Wires run through the middle of a robot's forearm joint, inside a hollow shaft that spins at up to 2,120 rpm. They need a guard between them and that shaft.

The guard is carried by the forearm's collar, which turns only slowly. The collar has a web 9 mm thick with a 28 mm hole; measure everything back from the web's front face. Behind the web the spinning parts have a 29 mm bore, and the last of them, a ring of screw heads, ends at 82.5 mm. In front of the web there is free room 50 mm across.

The harness goes through with its plugs on, and these need a round passage of 21 mm. The guard carries no load except the wires' rubbing. It is dry inside the joint. Quantity: 800 a year.

The plugs set the inside and the spinning bore sets the outside. A 22 mm bore passes the plugs, and a 26 mm outside leaves 1.5 mm all round to the 29 mm bore. The 2 mm wall between them is ample for wires alone.

The tube reaches 88 mm behind the web's front face, 5.5 past the last spinning part, so no wire can touch a moving edge. A seat 9 mm long and 28.07 across is pressed into the web, and a 34 mm head, 3 thick, stops it at the right depth. The seat is larger than the rest of the tube, so only the last 9 mm are pressed.

I turn it from 6061-T6 bar: it is light, and the same kind of cut makes seat, head and bore. Both mouths of the bore are broken by 0.5 mm, so that they do not cut into the wires.

The model, in OpenSCAD:

```openscad
// J4 guard tube.

$fn = 96;

LEAD_IN = 0.5;

start = -88;
bore = 22;

// Each outside step: [diameter, where it ends]
tube = [26, -9];
seat = [28.07, 0];
flange = [34, 3];

// A turned body from the steps of its outside and of its bore, with the outer edges broken.
module round_body() {
    end = flange[1];

    rotate_extrude()
        polygon([
            // outside
            [tube[0] / 2 - LEAD_IN, start],
            [tube[0] / 2, start + LEAD_IN],
            [tube[0] / 2, tube[1]],
            [seat[0] / 2 - LEAD_IN, tube[1]],
            [seat[0] / 2, tube[1] + LEAD_IN],
            [seat[0] / 2, seat[1]],
            [flange[0] / 2 - LEAD_IN, seat[1]],
            [flange[0] / 2, seat[1] + LEAD_IN],
            [flange[0] / 2, end - LEAD_IN],
            [flange[0] / 2 - LEAD_IN, end],
            // bore
            [bore / 2 + LEAD_IN, end],
            [bore / 2, end - LEAD_IN],
            [bore / 2, start + LEAD_IN],
            [bore / 2 + LEAD_IN, start]
        ]);
}

round_body();
```
